- **Job:** hold and tilt the reading prism of a compass sight, from 35° nose up to 5° nose down.
- **Datum:** tilt axis x, mid-width; y away from the eye, z up.
- **Prism:** 45.5 mm long. Silvered top from (y, z) = (-23, 0.4) to (5.5, -7.9); front and underside convex, radius 85, meeting near (-7, -24). A sponge pad on the silvering is squeezed to 1 mm.
- **Left:** a fixed hub ends at x = -25.6; its axle, 5.96 across, has a head 7.6 across at x = -5 to -3.
- **Right:** a handwheel's spigot, 7.96 across, fills x = 15 to 25, with a flat at x = 21.
- **Stop:** a fixed finger at x = -34 to -20, y = 7.7 to 13.7, z = -13.5 to -9.1.
- **Cover:** two M2 screws at x = ±14, y = -10.5, on top at z = 2.5.
- **Load:** 20 N at the wheel's rim, radius 14.
- Salt air, non-magnetic. 300 a year.

The prism needs a thin shell with inner ledges, a bearing and stops in one piece. That suits an investment casting in brass CC754S, with only the bores and threads machined.

The box is 50 mm wide with 2 mm cheeks, so the prism has 0.25 mm at each end for elastic cement. A ledge 3 mm wide on each cheek follows the underside's 85 mm sphere; between them the underside stays open to the card. The roof lies 1 mm above the silvering, which squeezes the pad.

Along the back a spine of 7.5 mm radius surrounds the axis. Its bore is 6 mm for 20 mm on the left, where the box turns, and 8 mm for the other 30 mm, which admits the axle's head and then the wheel. A small boss carries an M3 set screw onto the spigot's flat.

The single finger stops both directions: a tail on the left cheek comes down on it at 35° nose up, and the cheek's back meets it at 5° nose down.

The part in CadQuery (millimetres):

```python
"""Prism box."""

import math

import cadquery as cq

M2 = 2
M3 = 3
BOX_W, CHEEK, BOX_BACK, SPINE_R, BOX_TOP = 50, 2, 6.5, 7.5, 2.5
BOX_NOSE, BOX_KEEL, BOX_HEEL = (-20.5, BOX_TOP), (-4, -23), (BOX_BACK, -17)
TAIL, SET_X, SET_BOSS_D, SET_BOSS_H = (5, 13, 4), 21, 6, 8
PRISM_NOSE = (-25, 1)
LENS_R = 85
PRISM_SHOULDER = (5.5, -7.9)  # the top's slope turns a level line of sight onto the card's scale
LEDGE_W = 3
CUSHION_SQUEEZED = 1
AXLE_D = 6
SPIGOT_D = 8
SPIGOT_ROOM = 30
AXLE_HOLE = cq.Workplane("YZ", origin=(BOX_W / 2, 0, 0))
SET_HOLE = cq.Workplane("ZX", origin=(SET_X, SET_BOSS_H, 0))
COVER_HOLES = [(x, -10.5) for x in (-14, 14)]


def prism_face(a, b):
    """The plane across the box through the middle of the line from a to b."""
    return cq.Plane(
        origin=(0, (a[0] + b[0]) / 2, (a[1] + b[1]) / 2),
        xDir=(1, 0, 0),
        normal=(0, b[1] - a[1], a[0] - b[0]),
    )


UNDERSIDE = prism_face(BOX_KEEL, BOX_HEEL)
SILVERING = prism_face(PRISM_NOSE, PRISM_SHOULDER)


def below_roof(width):
    """A block of that width, from the prism's roof down."""
    return (
        cq.Workplane(SILVERING)
        .workplane(offset=-CUSHION_SQUEEZED)
        .box(width, 2 * BOX_W, BOX_W, centered=(True, True, False))
    )


def lens():
    """The ball whose crown touches the underside."""
    return (
        cq.Workplane(UNDERSIDE)
        .workplane(offset=-LENS_R)
        .sphere(LENS_R, direct=cq.Vector(0, 1, 0))
    )


def box_casting():
    """A ledge on each cheek carries the prism. The bracket's finger stops the tail one way, and the back of the left cheek the other."""
    body = (
        cq.Workplane("YZ")
        .moveTo(*BOX_NOSE)
        .lineTo(*BOX_KEEL)
        .lineTo(*BOX_HEEL)
        .lineTo(BOX_BACK, math.sqrt(SPINE_R**2 - BOX_BACK**2))
        .threePointArc((0, SPINE_R), (-math.sqrt(SPINE_R**2 - BOX_TOP**2), BOX_TOP))
        .close()
        .extrude(BOX_W / 2, both=True)
    )
    pocket = (
        below_roof(BOX_W - 2 * CHEEK)
        .edges(cq.selectors.ParallelDirSelector(SILVERING.yDir))
        .fillet(0.5)
        .intersect(lens())
        .union(below_roof(BOX_W - 2 * (CHEEK + LEDGE_W)))
    )
    tail = cq.Workplane("XY", origin=(-BOX_W / 2, 0, 0)).box(*TAIL, centered=(False, False, True))
    set_boss = cq.Workplane("ZX", origin=(SET_X, 0, 0)).circle(SET_BOSS_D / 2).extrude(SET_BOSS_H)
    return body.cut(pocket).union(tail).union(set_boss)


result = (
    box_casting()
    .copyWorkplane(AXLE_HOLE)
    .cboreHole(AXLE_D, SPIGOT_D, SPIGOT_ROOM)
    .copyWorkplane(SET_HOLE)
    .hole(M3, SET_BOSS_H)
    .copyWorkplane(cq.Workplane("XY", origin=(0, 0, BOX_TOP)))
    .pushPoints(COVER_HOLES)
    .hole(M2)
)
```
